The deck closes the top of a freeze dryer's welded frame, stands on four 25 mm square posts centred at x = ±210 and y = -202 and 230 mm, and carries a vacuum pot of about 200 N on six M5 screws, 60° apart from 15° on a radius of 175 mm; the datum is the pot's axis at the deck's top face, with y to the rear. The pot's flange, 272 mm across, must pass with 3 mm all round, four M4 worktop screws come up at (±175, ±205), and a cable grommet for a 12 mm hole sits at (0, 197). Outer panels lie against it at x = ±228.8 and y = 248.8, with M5 screws 51.8 mm below the top (sides at y = ±168, rear at x = 0 and ±180) and 65.8 mm below it (sides at y = -235), while the front cover begins at y = -248.8; 300 are needed a year, for dry indoor use.

The deck has to be a stiff plate and a fixing frame for the panels at once, so I fold both from one sheet of 2 mm DC01 steel, laser cut and bent, which needs no special tool. The 278 mm mouth still leaves 90 mm of plate to each side.

The side and rear edges turn down by 76 mm. The lowest panel screws lie 65.8 mm down, which leaves 10 mm from their centres to the edge. No screw lands on the front edge, so a 25 mm lip is enough to stiffen it. The walls stop short of one another at the corners, which gives each bend a free end.

Screws grip poorly in 2 mm of sheet, so the fifteen M5 places are 6.4 mm holes for press-in nuts. The worktop's M4 screws get 5.5 mm holes, whose play lets the worktop be centred on the mouth.

CAD program (OpenSCAD, mm):

```openscad
// Deck.

$fn = 96;

HALF_W = 230;
HALF_D = 250;
HEIGHT = 750;
SKIN = 1.2;
PLATE = 2;
MOUTH_HOLE = 278;
SIDE_SCREWS = [for (u = [-168, 168]) [u, 687]];
CHEEK_SCREW_Y = -235;
CHEEK_SCREW_Z = 673;
REAR_SCREWS = [for (u = [-180, 0, 180]) [u, 687]];
CLEAR = 5.5;   // M5 clearance
CLINCH = 6.4;  // M5 clinch shank
FRAME_X = HALF_W - SKIN;
FRAME_Y = HALF_D - SKIN;
DECK_WALL = 76;
LIP = 25;
RELIEF = 2;
BUSH_H = 10;
DECK_TOP = HEIGHT - SKIN - BUSH_H;
BUSHES = [for (x = [-175, 175], y = [-205, 205]) [x, y]];
DECK_BOLT_R = 175;
BOLT_ANGLES = [15, 75, 135];
TOP_EARTH = [0, 212];
LUG_L = 15;
LEAD_HOLE = 12;
LEAD_AT = TOP_EARTH - [0, LUG_L];
DECK_BOLTS = [for (half = [0, 180], a = BOLT_ANGLES)
    DECK_BOLT_R * [cos(a + half), sin(a + half)]];
eps = 0.1;

function arc(c, r, from, to, steps = 24) =
    [for (i = [0 : steps])
        let (a = from + (to - from) * i / steps)
        c + r * [cos(a), sin(a)]];

// Section of a sheet with its top at y = 0 and a leg bent down at each end.
module bent(half, right_leg, left_leg, t) {
    right = [half - 2 * t, -2 * t];
    left = [-half + 2 * t, -2 * t];
    polygon(concat(
        [[half, -right_leg]],
        arc(right, 2 * t, 0, 90),
        arc(left, 2 * t, 90, 180),
        [[-half, -left_leg], [-half + t, -left_leg]],
        arc(left, t, 180, 90),
        arc(right, t, 90, 0),
        [[half - t, -right_leg]]
    ));
}

module hole(at, d) {
    translate([at[0], at[1], -PLATE - eps])
        cylinder(d = d, h = PLATE + 2 * eps);
}

module side_fixing(x, y, z) {
    translate([x, y, z - DECK_TOP])
        rotate([0, 90, 0])
            cylinder(d = CLINCH, h = 10, center = true);
}

module rear_fixing(x, z) {
    translate([x, HALF_D, z - DECK_TOP])
        rotate([90, 0, 0])
            cylinder(d = CLINCH, h = 10, center = true);
}

module deck() {
    difference() {
        union() {
            rotate([90, 0, 0])
                linear_extrude(2 * (FRAME_Y - 2 * PLATE - RELIEF), center = true)
                    bent(FRAME_X, DECK_WALL, DECK_WALL, PLATE);
            rotate([90, 0, 90])
                linear_extrude(2 * (FRAME_X - 2 * PLATE - RELIEF), center = true)
                    bent(FRAME_Y, DECK_WALL, LIP, PLATE);
        }

        hole([0, 0], MOUTH_HOLE, $fn = 288);
        for (at = DECK_BOLTS) hole(at, CLINCH);
        for (at = BUSHES) hole(at, CLEAR);
        hole(LEAD_AT, LEAD_HOLE);

        for (x = [-HALF_W, HALF_W]) {
            for (at = SIDE_SCREWS) side_fixing(x, at[0], at[1]);
            side_fixing(x, CHEEK_SCREW_Y, CHEEK_SCREW_Z);
        }
        for (at = REAR_SCREWS) rear_fixing(at[0], at[1]);
    }
}

deck();
```
